Above the big window of a robot guard, an opening 40 mm high runs the full 1,260 mm between the side members, and a hand could reach the arms through it. Cover it from inside with something clear; 200 are needed a year. The top rail above the opening is 40 mm high and the window's bar below it is 20 mm, with their inner faces in one plane. The rail's slot, at its mid-height, takes M6 screws at the middle and 450 mm to each side, through steel sleeves 12 mm across and 6 mm long with 20 mm flanges. The room may warm by 30 K.

Clear polycarbonate keeps the view and doesn't shatter. Its 6 mm thickness matches the sleeves only nominally: sheet may be 5% thicker, 6.3 mm, and the flanges would then pinch it, so that it creeps and can't slide as it grows. Sleeves 6.5 mm long are therefore asked of the sleeves' designer, so that the screws always clamp steel. A flat sheet with seven holes is simply routed to shape.

The pane is 85 mm high. From the screw line it rises 15 mm and hangs 70 mm, which covers the opening and laps 10 mm behind the window's bar. The rail backs its top edge. A push from outside can still bend the free lower edge inward, which is to be tested.

With the brief's three screws alone, the ends are too weak to keep a hand out. They stand 175 mm past the outer screws, and with a section of 85 x 6³ / 12 = 1,530 mm⁴ a push of 50 N bends them in by at least 50 x 175³ / (3 x 2,300 x 1,530) = 25 mm, which lets fingers through. The pane therefore has four more screws in the same slot, 225 and 570 mm to each side of the middle. Its ends stand out 55 mm and bend by 50 x 55² x (55 + 120) / (3 x 2,300 x 1,530) = 2.5 mm at the most, and the longest spans between screws, 225 mm, by 50 x 225³ / (48 x 2,300 x 1,530) = 3.4 mm. The four further slot nuts, screws and sleeves for each pane are asked of the guard's designer.

Polycarbonate grows more than the aluminium rail: (65 - 23) x 10⁻⁶ x 570 x 30 = 0.7 mm at the outermost screws. The holes are therefore 14 mm for 12 mm sleeves, 1 mm free all round, and the 20 mm flanges still cover them. At 1,250 mm long, it leaves 5 mm at each end.

CAD program (build123d, mm):

```python
"""Transom pane."""

from functools import cache
from build123d import *

CELL_W = 1340
PROFILE_W = 40
PANE_T = 6
PANE_SLEEVE_D = 12
HIGH = (Align.CENTER, Align.CENTER, Align.MAX)


def grid(xs, ys):
    return [(x, y) for x in xs for y in ys]


def level(z):
    """A face that looks up, at that height."""
    return Plane.XY.offset(z)


def holes(face, points, d, depth, lead_in=0):
    """Holes into a face. A thread is drawn at its major diameter."""
    with Locations(face), Locations(*points):
        Cylinder(d / 2, depth, align=HIGH, mode=Mode.SUBTRACT)
        if lead_in:
            Cone(d / 2, d / 2 + lead_in, lead_in, align=HIGH, mode=Mode.SUBTRACT)


def slab(width, depth, radius=0):
    with BuildSketch() as outline:
        RectangleRounded(width, depth, radius) if radius else Rectangle(width, depth)
    return outline.sketch


GUARD_W = CELL_W - 2 * PROFILE_W
TRANSOM_H, TRANSOM_SCREWS = 85, grid((-570, -450, -225, 0, 225, 450, 570), [0])  # close enough that a push doesn't let fingers through


@cache
def make_transom_pane():
    """Hangs behind the slot between top rail and window, so that no hand reaches the arms."""
    with BuildPart() as pane:
        extrude(Pos(0, 15 - TRANSOM_H / 2) * slab(GUARD_W - 10, TRANSOM_H), PANE_T)
        holes(level(PANE_T), TRANSOM_SCREWS, PANE_SLEEVE_D + 2, PANE_T)  # room to grow with the heat
    return pane.part


result = make_transom_pane()
```
